This striker swings between two bells in an alarm clock, some 40 times a second each way by estimate. Its centre is 23 from the pivot, on a 3 mm steel stem with knurled ends, whose tip is 24.2 from the pivot; at rest each bell's edge is 6.85 from that centre, and it must touch after a swing of 9.8 degrees to either side. Already on its stem, it has to pass a slot 9.5 wide and 8.5 long, the length running parallel to the pivot's axis. It must not work loose; 100,000 are needed a year.

Both bells should get the same blow, so the striker is a plain cylinder with its axis parallel to the pivot's: the same round side meets either bell. At 6.5 across it leaves 6.85 - 3.25 = 3.6 to each bell at rest, which the swing closes. At 5.5 long it is smaller than the slot by 1.5 on every side, which leaves room to tilt it on the way through.

Steel gives it weight in this small room, about 1.2 g. It is headed from C10C, its edges are rounded by 0.4, and it is brass plated.

The stem enters from the side through a blind drilled hole, 2.95 for the 3 mm stem, whose knurled end bites into the wall, so it holds by a press fit. A plain stem would be far too tight with this 0.05. The hole goes 1.2 past the centre, for 4.45 of depth, and leaves the top closed.

The part in CadQuery (millimetres):

```python
"""Hammer head."""

import cadquery as cq

HEAD_D = 6.5
HEAD_L = 5.5
STEM_IN = 1.2
HEAD_EDGE = 0.4
STEM_HOLE = 2.95

stem_hole = (
    cq.Workplane("XY")
    .polyline(
        [
            (0, STEM_IN + 0.3 * STEM_HOLE),
            (STEM_HOLE / 2, STEM_IN),
            (STEM_HOLE / 2, STEM_IN - HEAD_D),
            (0, STEM_IN - HEAD_D),
        ]
    )
    .close()
    .revolve(360, (0, 0, 0), (0, 1, 0))
)

head = (
    cq.Workplane("XY")
    .cylinder(HEAD_L, HEAD_D / 2)
    .edges("%CIRCLE")
    .fillet(HEAD_EDGE)
    .cut(stem_hole)
)

result = head
```
